- Carries the top bearing, brake and motor of a vertical lifting screw, and passes the whole load to four load cells.
- Datum: the screw's axis; x points toward the motor.
- Load cells under the plate, for M8 screws: x = -13 and +11, y = ±88 mm.
- Bearing unit from below: 40 mm pilot, four M5 on a 50 mm circle at 45°.
- Brake from above: three M4 on a 60 mm circle, the first toward +y.
- Motor: 60 mm square body that hangs down past the plate at x = 75, adjustable by ±3.5 mm. Its carrier is held by four M6 at x = 57 and 93, y = ±50.
- Room: a wall at x = -43 and side walls at y = ±98 mm, with inside corners of 15 mm radius. Four M5 screw heads stand out of the back wall to x = -37, at y = ±32 and ±64 mm, level with the plate's top face. The plate may touch none of them, or the cells read wrong.
- Load: 1.2 kN steady, 7 kN if the lift jams.
- 100 needed yearly.

Everything that hangs on the screw has to reach the cells, so the plate is 194 mm wide and stays 1 mm off each side wall and 7 mm off the back wall, which leaves 1 mm to the screw heads there.

It is laser cut from 15 mm S235, then drilled and tapped. The weakest section runs through the 40.4 mm pilot hole, where 34.6 mm of width is left between the back edge and the motor's notch. In a jam each side carries 3.5 kN on a lever of 88 - 17.7 = 70.3 mm, which is 246 Nm. Over 34.6 x 15² / 6 = 1,298 mm³ that gives 190 MPa, under the 235 MPa yield.

The notch is 64 mm wide, open at the end, and starts at x = 39. The motor can slide to tension its belt and still clear the steel by about 2 mm. Zinc plating keeps the seats flat.

The model, in FreeCAD:

```python
"""Drive plate. The screw's axis stands at x = 185, y = 0; z = 0 is the underside."""

import math
import FreeCAD as App
import Part
from FreeCAD import Vector

CLEAR = {3: 3.4, 4: 4.5, 5: 5.5, 6: 6.6, 8: 9, 10: 11, 12: 13.5}

SIZE_32 = dict(brake_screw=(4, 16), brake_pcd=60)  # the plate uses only the brake's screws and their circle
SCREW_X = 185
MAST_W = 216
MAST_T = 10
STOP_BAR = (48, 30, 20)
DRIVE_X = (149, 290)
DRIVE_T = 15
LEDGE_X = 184
BELT_SPAN = 75
MOTOR_X = SCREW_X + BELT_SPAN
SUPPORT_PCD = 50
LIFT_BRAKE = SIZE_32  # the brake sits on the screw itself: 3 N m, against the 1 N m with which the load drives it back


def rounded_box(x, width, r, z):
    """A box between two x and two z, centred on y = 0, with its upright edges rounded."""
    box = Part.makeBox(x[1] - x[0], width, z[1] - z[0], Vector(x[0], -width / 2, z[0]))
    upright = [e for e in box.Edges if e.BoundBox.ZLength > (z[1] - z[0]) / 2]
    return box.makeFillet(r, upright)


def drill(d, depth, places):
    """Plain holes from each of the places, down z."""
    return [Part.makeCylinder(d / 2, depth + 1, p + Vector(0, 0, 1), Vector(0, 0, -1)) for p in places]


def circle_of(pcd, count, z, start=0):
    """Places on a bolt circle around the screw."""
    angles = [math.radians(start + 360 * k / count) for k in range(count)]
    return [Vector(SCREW_X + pcd / 2 * math.cos(a), pcd / 2 * math.sin(a), z) for a in angles]


def brake_screws(j, z):
    return circle_of(j["brake_pcd"], 3, z, 90)


def grid(xs, ys, z=0):
    return [Vector(x, y, z) for x in xs for y in ys]


def both(v):
    return (v, -v)


def about(middle, span):
    return (middle - span / 2, middle + span / 2)


LEDGE_Y = MAST_W / 2 - MAST_T - STOP_BAR[2] / 2
LEDGE_HOLES, MOTOR_SLOTS = about(0, 24), grid(about(0, 36), both(50))

plate = rounded_box(DRIVE_X, MAST_W - 2 * MAST_T - 2, 8, (0, DRIVE_T))

cuts = [
    Part.makeCylinder(20.2, DRIVE_T + 2, Vector(SCREW_X, 0, -1)),
    rounded_box(about(DRIVE_X[1], 2 * (DRIVE_X[1] - MOTOR_X + 36)), 64, 3, (-1, DRIVE_T + 1)),
]
cuts += drill(CLEAR[8], DRIVE_T + 1, grid([LEDGE_X + x for x in LEDGE_HOLES], both(LEDGE_Y), DRIVE_T))
cuts += drill(5, DRIVE_T + 1, circle_of(SUPPORT_PCD, 4, DRIVE_T, 45))
cuts += drill(LIFT_BRAKE["brake_screw"][0], DRIVE_T + 1, brake_screws(LIFT_BRAKE, DRIVE_T))
cuts += drill(6, DRIVE_T + 1, [Vector(MOTOR_X, 0, DRIVE_T) + p for p in MOTOR_SLOTS])

result = plate.cut(cuts)
Part.show(result)
```
